Under the deck of a delivery robot, a round socket receives the cargo module. This part carries the socket on the frame and sets its position.

Measured from the socket's axis, x forward:
- Two 30 mm cross members, tops level, at x -45 and 100, with M6 slots across the robot. A 5 mm dowel stands in the front one at (100, 0).
- Socket: 104 mm foot with an 80 mm bore, M4 threads on a 92 mm circle at 25, 110, 250 and 335 degrees.
- A latch bolt, already fitted, reaches 20 mm into the socket from behind. Socket and part go in as one.
- Electrical connector in the middle: M20 tail with a flat 9.3 from its axis.
- Drain tube, 8 mm, at (-17, 17).
- Room: y ±110, x -100 to 150.
- Worst load: 900 N down on the socket.
- It comes out whenever the battery does. 20 a year.

The plate has to slide, because the latch bolt is in the way of a straight drop. It is lowered about 32 mm ahead of its place and pushed back, so that the socket runs onto the bolt. A 5.2 mm slot allows this, and its front end stops on the dowel exactly at home.

It is 3 mm aluminium 5052-H32, laser cut, 175 x 144 mm, and covers the full width of both members. Four 6.6 mm holes at y ±60 take the M6 screws from above.

With 900 N on the socket, the front member carries 900 x 30 / 115 = 235 N. Over the 33 mm from the socket's edge to the member this gives 36 MPa.

The socket's four M4 screws are countersunk from below. The connector's hole is 20.3 mm with a flat, so it can't turn, and an 8.1 mm hole takes the drain tube.

The model, in CadQuery:

```python
"""Socket plate."""

import math
import cadquery as cq


def sin(a):
    return math.sin(math.radians(a))


def cos(a):
    return math.cos(math.radians(a))


def circle(d, angles, x=0, y=0):
    """Points on a circle of diameter d."""
    return [(x + d / 2 * cos(a), y + d / 2 * sin(a)) for a in angles]


SOCKET_PCD = 92
SOCKET_ANGLES = (25, 110, 250, 335)
DOCK_FLAT = 9.3
SOCKET_DRAIN = (-17, 17)
DRAIN_SPIGOT = (8, 6, 20)
PROFILE = 30
DATUM_D = 5
TRAY_T = 3
MOTOR_BEAM_X = 100
SOCKET_BEAM_X = -45
SOCKET_PLATE_HALF, SOCKET_SCREW_Y, SOCKET_SLIDE = 72, 60, 32
CLEAR = {3: 3.4, 4: 4.5, 5: 5.5, 6: 6.6, 8: 9}
SIDES = (1, -1)


def both_sides(xs, y):
    return [(x, side * y) for side in SIDES for x in xs]


def socket_plate_spots():
    return both_sides((SOCKET_BEAM_X, MOTOR_BEAM_X), SOCKET_SCREW_Y)


dock_r = 20.3 / 2
flat_x = DOCK_FLAT + 0.15
flat_y = math.sqrt(dock_r**2 - flat_x**2)

plate = (
    cq.Workplane("XY")
    .center((SOCKET_BEAM_X + MOTOR_BEAM_X) / 2, 0)
    .rect(MOTOR_BEAM_X - SOCKET_BEAM_X + PROFILE, 2 * SOCKET_PLATE_HALF)
    .extrude(TRAY_T)
    .edges("|Z")
    .fillet(6)
)

plate = (
    plate.faces(">Z")
    .workplane(origin=(0, 0, 0))
    .pushPoints(socket_plate_spots())
    .hole(CLEAR[6])
    .pushPoints([(MOTOR_BEAM_X - SOCKET_SLIDE / 2, 0)])
    .slot2D(SOCKET_SLIDE + DATUM_D + 0.2, DATUM_D + 0.2)  # slides home on the dowel
    .cutThruAll()
    .pushPoints([SOCKET_DRAIN])
    .hole(DRAIN_SPIGOT[0] + 0.1)
)

# the docking connector's M20 tail, with its flat
dock = (
    cq.Workplane("XY")
    .moveTo(flat_x, flat_y)
    .threePointArc((-dock_r, 0), (flat_x, -flat_y))
    .close()
    .extrude(TRAY_T)
)
plate = plate.cut(dock)

plate = (
    plate.faces("<Z")
    .workplane(origin=(0, 0, 0))
    .pushPoints(circle(SOCKET_PCD, SOCKET_ANGLES))
    .cskHole(CLEAR[4], 2 * 1.12 * 4, 90)
)

result = plate
```
